A spraying hexacopter's front electronics need a cover against spray, sun and wash water that comes off for service. Datum: x from the centreline, y toward the nose from the frame's middle, z from the ground.
- Deck: top at z = 619.5, from y = 176 to 284, with M3 threads at x = ±77 and ±155, y = 186.
- Ahead of it, a floor at z = 552 rises at 8° from y = 305. Its edge runs through (±175, 312), (±137, 384), (±124, 395) and (±104, 400), and carries a foam seal. The cover's rim stands 8.5 above the floor.
- Two posts stand at x = ±162, y = 300, with shoulders at z = 642 and M4 studs, 8 long, above them. M4 screws from under the floor hold them down, and let them come off with the cover.
- The arm's seat passes out at the front: 86 wide, with 14 mm top corners, up to z = 648.
- Electronics and leads reach z = 676.
- Blade tips pass y = 419 at z = 700.
- 300 a year.

ASA stands up to sunlight, and moulding gives the shell its fixings in one shot. A thermoformed cover would need its bosses bonded on, which outweighs the cheaper tool here.

The wall is 2.5 mm with 1.5° of draft, and the mould parts along the rim. At the back, four wells reach down to the deck's screws, open above for the driver and also to the rear. Their floors lie on the deck. Two 10 mm bosses hang from the roof to z = 642, with 5 mm holes for threaded inserts. The posts pull on them and draw the front rim down on the foam.

The front notch is 89 mm wide at the top, which leaves 1.5 mm beside the arm's seat. So that the mould's halves can shut on each other, the notch widens to 97 mm at the rim, which leaves 5.4 mm on each side, and below the deck the side walls' edges stand 1 to 4 mm ahead of the frame's end at y = 284. Left open, these gaps would let spray and wash water in. Soft closed-cell foam, 10 mm thick, is therefore glued inside round the notch and along those edges, on down to the floor and its seal, and cut to press 1 mm against the seat and the frame's end. At the frame's end it also laps behind the walls' edges: the side beams are open tubes there, and foam inside the walls alone would meet as little as 0.8 mm of their 1.5 mm webs. These side strips stop at y = 294, short of the posts. The roof is made of flat facets with a ridge at z = 720, above the leads. It falls toward the nose and stays about 50 mm from the blade tips. Inside, the shell's corners are rounded to 3.5 mm, and wells and bosses join it in 1.25 mm coves, so that walls meet without thick lumps.

The model, in build123d:

```python
"""Nose canopy."""

import functools
import math
from typing import NamedTuple
from build123d import *

Y = Vector(0, 1, 0)
Z = Vector(0, 0, 1)
SIDES = (1, -1)
PITCH = {3: 0.5, 4: 0.7, 5: 0.8, 6: 1}  # ISO metric coarse
CLEAR = {3: 3.4, 4: 4.5, 5: 5.5, 6: 6.6}  # ISO 273 medium
COVE = 1.25


def tan(degrees):
    return math.tan(math.radians(degrees))


BEAM_H = 65
BEAM_END = 284
FLOOR_Z, PLATE = 552, 2.5
DECK_Z = FLOOR_Z + BEAM_H
DECK_TOP = DECK_Z + PLATE
TANK_BAY = 176
NOSE_Y, NOSE_RISE = 303, 8  # nose and tail arms rise from here, with the plates' ends
SEAT_R = 14
SKIN = 2.5
DRAFT = 1.5
CANOPY_HALF = 175
CANOPY_BLEND = 6
RIM_GAP = 8.5
CANOPY_POST_Y = 300
NOSE_POST_X = 162
NOSE_POST_L = 90
TAIL_POST_X = 86
INSERT_D = 5
BOSS_D = 10
NOSE_PLAN = ((CANOPY_HALF, 312), (137, 384), (124, 395), (104, 400))
NOSE_FACETS = [  # a point and the outward direction
    ((CANOPY_HALF, 0, 652), (0.6, 0, 1)), ((80, 0, 690), (0.32, 0, 1)), ((0, 289, 692), (0, 0.55, 1)), ((76, 289, 690), (0.3, 0.45, 1))]
HUMP_FACETS = [
    ((0, 0, 720), (0, 0, 1)), ((36, 0, 720), (0.45, 0, 1)), ((62, 0, 708), (1.1, 0, 1)), ((0, 298, 720), (0, 0.66, 1)),
    ((38, 298, 720), (0.75, 0.66, 1)), ((84, 0, 600), (1, 0, 0.03))]
NOTCH_HALF, NOTCH_TOP, NOTCH_FROM = 44.5, 649.5, 380
NOSE_SCREWS_X = (77, 155)
POCKET_HALF = 6
POCKET_DEPTH = 14
SCREW_BACK = 8


class Bore(NamedTuple):
    """A drilled hole. With a thread, d is the thread's size and depth is the tap drill's."""
    at: Vector
    along: Vector
    d: float
    depth: float
    thread: float = 0
    sink: float = 0
    reamed: bool = False
    blind: bool = False

    def seat(self, lift=0.0):
        """Where a screw's head bears, with so much work under it."""
        return Plane(self.at - self.along * lift, z_dir=-self.along).location

    def from_behind(self):
        return self._replace(at=self.at + self.along * self.depth, along=-self.along)


def plain(at, along, d, depth, **more):
    return Bore(Vector(at), Vector(along), d, depth, **more)


def drill(bores):
    """Cuts the holes out of the part that is being built."""
    tools = []
    for b in bores:
        mouth, core = Plane(b.at, z_dir=b.along), (b.d - PITCH[b.d] if b.thread else b.d) / 2
        tools.append(Solid.make_cylinder(b.d / 2, b.thread or b.depth, mouth))
        if 0 < b.thread < b.depth:
            tools.append(Solid.make_cylinder(core, b.depth, mouth))
        if b.blind:
            tools.append(Solid.make_cone(core, 0, core * tan(31), mouth.offset(b.depth)))
        if b.sink:
            tools.append(Solid.make_cone(b.sink / 2, b.d / 2, (b.sink - b.d) / 2, mouth))
    add(tools, mode=Mode.SUBTRACT)


def outline(points, plane=Plane.XY, radius=0):
    """A sketch of a polygon, with its corners rounded."""
    with BuildSketch(plane) as sketch:
        with BuildLine():
            Polyline(*points, close=True)
        make_face()
        if radius:
            fillet(sketch.vertices(), radius)
    return sketch.sketch


def block(x, y, z, mode=Mode.ADD):
    """A box between three pairs of coordinates."""
    with Locations((sum(x) / 2, sum(y) / 2, sum(z) / 2)):
        Box(abs(x[1] - x[0]), abs(y[1] - y[0]), abs(z[1] - z[0]), mode=mode)


def both(points):
    """A half outline and its mirror image across x = 0."""
    return [*points, *((-x, y) for x, y in reversed(points))]


def faceted(facets, blend, inset=0.0):
    """A convex body, alike on both sides of x = 0, with blended edges; inset gives the room inside a wall."""
    with BuildPart() as body:
        block((-400, 400), (-500, 500), (100, 900))
        for (x, y, z), (u, v, w) in facets:
            for side in SIDES if u else (1,):
                face = Plane((side * x, y, z), z_dir=(side * u, v, w))
                split(bisect_by=face.offset(-blend), keep=Keep.BOTTOM)
        offset(amount=blend - inset, kind=Kind.ARC)
    return body.part


NOSE_SCREWS = [(side * x, TANK_BAY + 2 + SCREW_BACK) for side in SIDES for x in NOSE_SCREWS_X]
KINK = BEAM_H / 2 * tan(NOSE_RISE / 2)
NOSE_POSTS, TAIL_POSTS = ([(side * x, CANOPY_POST_Y) for side in SIDES] for x in (NOSE_POST_X, TAIL_POST_X))


def upright(a, b):
    """The drafted facet that stands on the line from a to b."""
    out = Vector(b[1] - a[1], a[0] - b[0]).normalized()
    return (*a, FLOOR_Z + RIM_GAP), (out.X, out.Y, tan(DRAFT))


def tapering(points, z, height, taper, radius=0):
    with BuildPart() as part:
        face = outline(points, Plane.XY.offset(z), radius).face()
        extrude(face if face.normal_at().Z * height > 0 else -face, abs(height), taper=taper)
    return part.part


def pockets(screws, grow):
    """Wells for the screws, open toward the bay; grow gives the outside of their walls."""
    half = POCKET_HALF + grow
    return [tapering([(x - half, y - 30), (x + half, y - 30), (x + half, y - SCREW_BACK + POCKET_DEPTH + grow), (x - half, y - SCREW_BACK + POCKET_DEPTH + grow)],
                     DECK_TOP + PLATE - 4 * grow, 110, -1, COVE + 0.25 + grow) for x, y in screws]


def bosses(posts, length):
    """They hang from the roof; an insert in each takes a post's stud."""
    with BuildPart() as part:
        with BuildSketch(Plane.XY.offset(FLOOR_Z + length)):
            with Locations(posts):
                Circle(BOSS_D / 2)
        extrude(amount=30, taper=-1)
        with BuildSketch(Plane.XY.offset(FLOOR_Z + length)):
            with Locations(posts):
                Circle(INSERT_D / 2)
        extrude(amount=30, taper=0.5, mode=Mode.SUBTRACT)
    return part.part


def fitted_out(body, hollows, posts, post_length, inset):
    """A canopy's body with its hollows, and inside with its bosses. Walls meet in a cove, and are rounded one wall more on their other side."""
    with BuildPart() as part:
        add(body)
        for hollow in hollows:
            before, floor = part.part, hollow.bounding_box().min.Z
            level = Plane.XY.offset(floor + COVE + 0.25)
            walls = hollow if inset else hollow.split(level, Keep.TOP)
            add(walls, mode=Mode.SUBTRACT)
            fillet([e for e in new_edges(before, walls, combined=part.part) if e.bounding_box().max.Z > level.origin.Z + 1], COVE + SKIN - inset)
            if not inset:
                add(hollow.fillet(COVE, hollow.edges().group_by(Axis.Z)[0]).split(level, Keep.BOTTOM), mode=Mode.SUBTRACT)
        if inset:
            before, hung = part.part, bosses(posts, post_length)
            add(hung, mode=Mode.SUBTRACT)
            fillet([e for e in new_edges(before, hung, combined=part.part) if all(math.dist(tuple(e @ 0.5)[:2], post) > BOSS_D / 2 for post in posts)], COVE)
    return part.part


def under_rim():
    """All that lies below a canopy's rim: the deck behind, the seal ahead, and the arm seat. Foam glued inside closes the gaps at the seat and the frame's end."""
    seal = lambda y: FLOOR_Z + RIM_GAP + (y - NOSE_Y - KINK) * tan(NOSE_RISE)
    with BuildPart() as part:
        extrude(outline([(100, 400), (100, DECK_TOP), (BEAM_END + 1, DECK_TOP), (BEAM_END + 4, seal(BEAM_END + 4)), (500, seal(500)), (500, 400)], Plane.YZ), 300, both=True)
        with BuildSketch(Plane.XZ.offset(-NOTCH_FROM)) as notch:
            add(outline(both([(NOTCH_HALF + 5, FLOOR_Z), (NOTCH_HALF, NOTCH_TOP)])))
            fillet(notch.vertices().group_by(Axis.Y)[-1], SEAT_R)
        extrude(amount=60, dir=Y)
    return part.part


@functools.cache
def nose_body(inset):
    back = upright((0, TANK_BAY + 2), (CANOPY_HALF, TANK_BAY + 2))
    plan = [(CANOPY_HALF, TANK_BAY), *NOSE_PLAN, (0, NOSE_PLAN[-1][1])]
    walls, foot = [upright(a, b) for a, b in zip(plan, plan[1:])], ((0, 0, 520), (0, 0, -1))
    with BuildPart() as part:
        add(faceted([back, foot, *walls, *NOSE_FACETS], CANOPY_BLEND, inset))
        add(faceted([back, foot, walls[-1], *HUMP_FACETS], CANOPY_BLEND, inset))
    return fitted_out(part.part, pockets(NOSE_SCREWS, inset), NOSE_POSTS, NOSE_POST_L, inset)


def canopy(body, screws, *openings):
    with BuildPart() as part:
        add(body(0))
        add([body(SKIN), under_rim(), *openings], mode=Mode.SUBTRACT)
        drill(plain((x, y, DECK_TOP), Z, CLEAR[3], PLATE) for x, y in screws)
    return part.part


result = canopy(nose_body, NOSE_SCREWS)
```
